Torque from a rack drive in air must reach a lever in vacuum through one turning part, 600 a year. Heights are from the valve's middle plane: the lever has a 17 mm square hole at 12 to 19 mm and a 3 mm cross pin; an O-ring of 3 mm cord sits at 32.5 mm in a groove of 29.8 mm root, within a 25.2 mm bore; two bearings of 20 mm bore lie at 38 to 50 and 63 to 75 mm; above them come a 20 mm pinion bore with a 6 x 6 x 22 mm key, an M16 x 1.5 nut at 105 mm, a 14.15 mm bush at 115 to 121 mm and an indicator cam with an 11 mm square socket at 142 to 151 mm. It goes in from above, lever end first; stalled at 7 bar, it carries 91 Nm while the crank pushes sideways with 3.6 kN at height 0.6 mm.

The crank's side load overhangs the lower bearing, and this decides the material. At that bearing's middle, 3,600 N on 43.4 mm bend the 20 mm section with 3,600 × 43.4/785 = 199 MPa, to which torsion adds. Plain 304 yields at about 210 MPa. Age-hardened 17-4PH is far stronger, and still stainless for the vacuum end.

The shaft is turned, with its seats ground, and steps down toward the top so that bearings, pinion and nut slide on from there. The seal runs on a 25 mm journal, which squeezes the cord by 20%. Its upper end is the shoulder against which the nut clamps bearings and pinion.

The lower square is 16.96 mm, with its corners turned to 23.6 mm. They pass through the O-ring, which stands about 23.8 mm open, without cutting it. A short cone then spreads the ring onto the journal. In the square, torsion is 91,000/(0.208 × 17³) = 89 MPa before the pin hole's effect.

Above the thread, a 14 mm neck passes through the bush with 0.15 mm of play and ends in the cam's 11 mm square.

CAD program (FreeCAD, mm):

```python
"""Shaft."""

from math import radians, tan
import FreeCAD as App
import Part
from FreeCAD import Vector

LEVER_T = 7
LEVER_Z = 12
LEVER_SQUARE = 17
JOURNAL_D, SHAFT_D, NECK_D = 25, 20, 14
SHAFT_SQUARE, SQUARE_LEAD, TOP_SQUARE = LEVER_SQUARE - 0.04, 0.6, 11
NUT_Z, THREAD_TOP, SQUARE_Z, SHAFT_TOP = 105, 114, 137, 151
BEARING_W = 12
BEARING_Z = (38, 63)
PINION_Z = BEARING_Z[1] + BEARING_W
KEY, KEY_L, KEY_DEPTH = 6, 22, 3.5  # DIN 6885
KEY_Z = PINION_Z + 2 + KEY_L / 2
SHAFT_RELIEF = (13.6, NUT_Z - 1.5, 3)


def turned(*points):
    """A profile of (radius, z), revolved about z."""
    corners = [Vector(x, 0, z) for x, z in points]
    profile = Part.Face(Part.makePolygon(corners + corners[:1]))
    return profile.revolve(Vector(0, 0, 0), Vector(0, 0, 1), 360)


def groove(r, root_d, z, width):
    """Profile points of a square groove about z, rising."""
    return [(r, z - width / 2), (root_d / 2, z - width / 2), (root_d / 2, z + width / 2), (r, z + width / 2)]


def centre_hole(z):
    return [(3 * tan(radians(30)), z), (0, z - 3)]


def make_key():
    y, z = KEY / 2, (KEY_L - KEY) / 2
    wire = Part.Wire([
        Part.LineSegment(Vector(0, y, -z), Vector(0, y, z)).toShape(),
        Part.Arc(Vector(0, y, z), Vector(0, 0, KEY_L / 2), Vector(0, -y, z)).toShape(),
        Part.LineSegment(Vector(0, -y, z), Vector(0, -y, -z)).toShape(),
        Part.Arc(Vector(0, -y, -z), Vector(0, 0, -KEY_L / 2), Vector(0, y, -z)).toShape(),
    ])
    return Part.Face(wire).extrude(Vector(KEY, 0, 0))


def make_square(flats, z0, z1):
    return Part.makeBox(flats, flats, z1 - z0, Vector(-flats / 2, -flats / 2, z0))


r, big, neck = SHAFT_D / 2, JOURNAL_D / 2, NECK_D / 2
shaft = turned((0, LEVER_Z), (big - 0.7, LEVER_Z), (big - 0.7, LEVER_Z + LEVER_T), (big, LEVER_Z + LEVER_T + 2), (big, BEARING_Z[0]), (r, BEARING_Z[0]),
               (r, NUT_Z - 3.5), (r - 0.5, NUT_Z - 3), *groove(8, *SHAFT_RELIEF)[1:], (8, THREAD_TOP - 1),
               (neck, THREAD_TOP), (neck, SHAFT_TOP - 1), (neck - 1, SHAFT_TOP), *centre_hole(SHAFT_TOP))

lever_square = make_square(SHAFT_SQUARE, LEVER_Z, LEVER_Z + LEVER_T)
lead_edges = [e for e in lever_square.Edges if abs(e.CenterOfMass.z - LEVER_Z) < 0.01]
lever_square = lever_square.makeChamfer(SQUARE_LEAD, lead_edges)
top_square = make_square(TOP_SQUARE, SQUARE_Z, SHAFT_TOP)
for square, z0, z1 in ((lever_square, LEVER_Z, LEVER_Z + LEVER_T), (top_square, SQUARE_Z, SHAFT_TOP)):
    waste = Part.makeCylinder(JOURNAL_D, z1 - z0, Vector(0, 0, z0)).cut(square)
    shaft = shaft.cut(waste)

shaft = shaft.cut(make_key().translated(Vector(r - KEY_DEPTH, 0, KEY_Z)))
shaft = shaft.cut(Part.makeCylinder(1.5, 2 * JOURNAL_D, Vector(0, -JOURNAL_D, LEVER_Z + LEVER_T / 2), Vector(0, 1, 0)))

result = shaft
Part.show(result)
```
